- Lifts the stem of an air-opened valve, against a return spring.
- It runs in a hard anodised 59 mm bore. Air at 4 to 8 bar enters below it through a notch in the bore wall, from 0.8 mm below to 0.7 mm above this part's underside at rest. Air must reach the whole underside from there.
- The outside is sealed by an O-ring of 54 mm bore and 2.5 mm cord, sliding, greased.
- The stem has an 8.45 mm journal, 6 mm long, on a shoulder 11 mm across, with a 6 × 1.5 O-ring in a groove 3.5 mm above the shoulder. This part is pushed down over an M8 thread and that ring.
- A 16 mm washer and locknut clamp it from above, 7 mm over the shoulder.
- Upward force up to 2,100 N.
- 1,500 needed a year.

The 7 mm between shoulder and washer is just what the rim needs: a 1.5 mm chamfered step, a 3.1 mm groove and a 1.2 mm land on each side of it. I turn it from 6061 bar, with rim, groove and bore in one chucking so that they run true.

The groove is 54.7 mm across at its floor. In a 59 mm bore that leaves 2.15 mm for a 2.5 mm cord, a squeeze of 14%, enough to seal and still slide easily. The rim is 58.7 mm, 0.15 mm clear a side.

Below the rim the underside steps in to 52 mm and tapers to 49. That leaves an open ring next to the air notch, so pressure spreads under the whole piston even at rest. The 8.5 mm bore opens to 9.3 mm at the bottom, which leads the stem's small ring in without cutting it.

CAD program (OpenSCAD, mm):

```openscad
// Piston.

$fn = 192;
eps = 0.01;

EDGE = 0.3;
BORE_D = 59;
PISTON_D = BORE_D - 0.3;
PISTON_T = 7;
SKIRT_D = 52;
SKIRT_H = 1.5;
PISTON_BORE = 8.5;  // clears the M8 thread
PISTON_MOUTH = 9.3;  // leads in the stem's O-ring
PISTON_GROOVE_D = 54.7;
PISTON_GROOVE_W = 3.1;
PISTON_GROOVE_Z = (SKIRT_H + PISTON_T) / 2;
PISTON_UNDER = [[SKIRT_D - 2 * SKIRT_H, 0], [SKIRT_D, SKIRT_H]];
PISTON_OUTSIDE = [[PISTON_D, SKIRT_H], [PISTON_D, PISTON_T - EDGE], [PISTON_D - 2 * EDGE, PISTON_T]];
PISTON_INSIDE = [[PISTON_BORE, PISTON_T], [PISTON_BORE, 1.1], [PISTON_MOUTH, 0]];

// The half section of a round piece, from [diameter, height] corners.
module half(outline) {
    polygon([for (p = outline) [p[0] / 2, p[1]]]);
}

// The half section of a groove or a plain ring.
module band(inner, outer, middle, width) {
    low = middle - width / 2;
    high = middle + width / 2;
    half([[inner, low], [outer, low], [outer, high], [inner, high]]);
}

module piston() {
    rotate_extrude()
        difference() {
            half(concat(PISTON_UNDER, PISTON_OUTSIDE, PISTON_INSIDE));
            band(PISTON_GROOVE_D, PISTON_D + 2 * eps, PISTON_GROOVE_Z, PISTON_GROOVE_W);
        }
}

piston();
```
